- Palm half of a thin glove for the healthy left hand. The glove senses that hand's movement; the sensor and its cord are in the back half.
- Datum: the cuff's edge, in the plane between the halves. X to the fingertips, Y to the little finger.
- The back half, 0.5 mm thick, has this outside: 55 mm wide (Y -29 to 26) and 19 mm high at the cuff, 87 mm wide without the thumb (Y -47 to 40) and 15.5 mm high at X 80.
- Its digits end open at (X, Y; width): little 146, 48; 18. Ring 175, 21.5; 20. Middle 182, -6; 21. Index 180, -42.5; 19. Thumb 126, -72; 17.
- Both halves are sewn together all round. Inside the back, the sensor's lining begins 6.3 mm above the datum plane.
- The hand must close fully and feel what it holds.
- One for each of 20,000 sets a year.

A healthy hand should hardly notice this glove, so the palm is a single 0.5 mm layer of knitted cloth, formed over a hand-shaped pad. It stretches with the fist and has no fittings on the gripping side.

Its shape is that of the back, turned over and set in by one thickness of cloth. So its edge can run up inside the back by 6 mm. This lap gives the seam two full layers, and it stops 0.3 mm short of the sensor's lining, so that three layers never pile up.

The five digits are cut off open at the ends, like the back's. The fingertips stay bare for touch, and hands of slightly different length fit. The cuff is open too. Round it, 16 mm from the edge, runs a low bead, 0.8 mm high.

The part in CadQuery (millimetres):

```python
"""Mirror palm. Its allowance runs up the inside of the back."""

import math
import cadquery as cq

KNIT = 0.5
SEAM = 6  # one cloth lies so far over another where they are lapped
PALM_ROWS = [(0, -29, 26, 19), (16, -32, 26.5, 19), (32, -36, 30.5, 18), (48, -40.5, 35, 17), (64, -44.5, 38, 16.5), (80, -47, 40, 15.5), (96, -47, 39, 13), (111, -45, 28, 9), (124, -36, 8, 3.5)]
STALLS = [
    [(72, 25, 8), (90, 29.5, 10), (108, 35.5, 10), (128, 42, 9.5), (146, 48, 9)],
    [(72, 6, 9), (98, 8.5, 11), (120, 12.5, 11), (146, 20, 10.5), (175, 21.5, 10)],
    [(72, -11, 9), (100, -12.5, 11.5), (126, -13, 11), (154, -11.5, 11), (182, -6, 10.5)],
    [(72, -29, 9), (98, -34, 11.5), (122, -37.5, 11.5), (150, -41.5, 11), (180, -42.5, 9.5)],
    [(40, -20, 10), (58, -34, 13), (78, -48, 12), (100, -60, 10), (126, -72, 8.5)],
]
CUFF_SEAM, CUFF_BEAD_W, CUFF_BEAD = 1, 7, 0.8  # the seam's row of the palm, and the bead that it raises
THUMB_WEB, CROTCH_LEAN = [(74, -39, 10), (90, -45, 8), (104, -49, 6.5)], 40


def half_oval(frame, half_w, half_h):
    """A section across the frame's X, above z = 0."""
    points = [cq.Vector(0, half_w * math.cos(t), half_h * math.sin(t)) for t in (k * math.pi / 12 for k in range(13))]
    speed = half_h * math.pi / 12
    arch = cq.Edge.makeSpline(points, tangents=[cq.Vector(0, 0, speed), cq.Vector(0, 0, -speed)], parameters=list(range(13)), scale=False)
    return cq.Wire.assembleEdges([arch, cq.Edge.makeLine(points[-1], points[0])]).moved(frame)


def stall_frames(rows):
    near = [(rows[max(k - 1, 0)], rows[min(k + 1, len(rows) - 1)]) for k in range(len(rows))]
    return [
        cq.Location(cq.Vector(x, y, 0), cq.Vector(0, 0, 1), math.degrees(math.atan2(b[1] - a[1], b[0] - a[0])))
        for (x, y, _), (a, b) in zip(rows, near)
    ]


def left_hand(wall=0):
    """The back half of the hand, or of the room behind a wall: palm, stalls, the web of the thumb and the seams."""
    crotch = cq.Location(cq.Vector(-1.3 * wall, 0, 0), cq.Vector(0, 1, 0), -CROTCH_LEAN)
    frames = [cq.Location(cq.Vector(x, (y0 + y1) / 2, 0)) for x, y0, y1, _ in PALM_ROWS]
    frames[-1] = frames[-1] * crotch
    solids = [cq.Solid.makeLoft([half_oval(frame, (y1 - y0) / 2 - wall, high - wall) for frame, (_, y0, y1, high) in zip(frames, PALM_ROWS)])]
    for rows in (*STALLS, THUMB_WEB):
        frames = stall_frames(rows)
        if rows is THUMB_WEB:
            frames[-1] = frames[-1] * crotch
        solids.append(cq.Solid.makeLoft([half_oval(frame, row[2] - wall, 0.9 * row[2] - wall) for frame, row in zip(frames, rows)]))
    x, y0, y1, high = PALM_ROWS[CUFF_SEAM]
    bead = [(x + side * CUFF_BEAD_W / 2, CUFF_BEAD * (1 - 2 * abs(side)) - wall) for side in (-1, 0, 1)]
    solids.append(cq.Solid.makeLoft([half_oval(cq.Location(cq.Vector(at, (y0 + y1) / 2, 0)), (y1 - y0) / 2 + out, high + out) for at, out in bead]))
    hand = cq.Workplane(obj=solids[0])
    for solid in solids[1:]:
        hand = hand.union(cq.Workplane(obj=solid))
    return hand


skin, room = left_hand(KNIT), left_hand(2 * KNIT)
above_seam = cq.Workplane("XY", origin=(0, 0, SEAM)).box(500, 500, 50, centered=(True, True, False))
palm = skin.cut(room).mirror("XY", union=True).cut(above_seam)

result = palm
```
